A navigation lidar of 1.25 kg is carried at the front of a sensor mast, about 1.9 m up on a driverless truck, and needs a flat seat. Its back measures 92 x 72 mm, with four M5 threads at 36 mm to the sides and 22 mm up and down from the centre, and a 12 mm connector in the middle. The mast ends in two upright 4 mm sheets, centred 20 mm either side of the middle and 60 mm high, which meet the seat from behind. Bumps shake it with up to 5 g, and 200 are made a year.

Five times the lidar's weight is 61 N, so stiffness and access matter more than strength. A 4 mm plate of S235 is as thick as the mast's own sheets and welds easily to their ends.

It measures 92 x 74 mm, which covers the lidar's whole back. The two sheets support it close to the middle, and the plate overhangs them by 24 mm on each side. That overhang is where the screws go: they come from behind through 5.5 mm holes, and their heads stay almost 10 mm clear of the sheets, so a key reaches them.

A 16 mm hole in the centre lets the lead through to the connector between the sheets, where it is sheltered. Corners of 8 mm radius take the powder coat well. Everything is cut in one pass of the laser.

The part in CadQuery (millimetres):

```python
"""Lidar seat."""

import cadquery as cq

CLEAR = {3: 3.4, 4: 4.5, 5: 5.5, 6: 6.6, 8: 9, 10: 11, 12: 13.5}  # ISO 273 medium

MAST_T = 4
LIDAR_HOLES = [(-36, -22), (36, -22), (-36, 22), (36, 22)]


def mast_seat(w, h, r, d, points):
    return (
        cq.Workplane("XY")
        .rect(w, h)
        .extrude(-MAST_T)
        .edges("|Z")
        .fillet(r)
        .cut(cq.Workplane("XY").pushPoints(points).circle(CLEAR[d] / 2).extrude(-MAST_T))
        .cut(cq.Workplane("XY").circle(16 / 2).extrude(-MAST_T))
    )


def make_lidar_seat():
    return mast_seat(92, 74, 8, 5, LIDAR_HOLES)


result = make_lidar_seat()
```
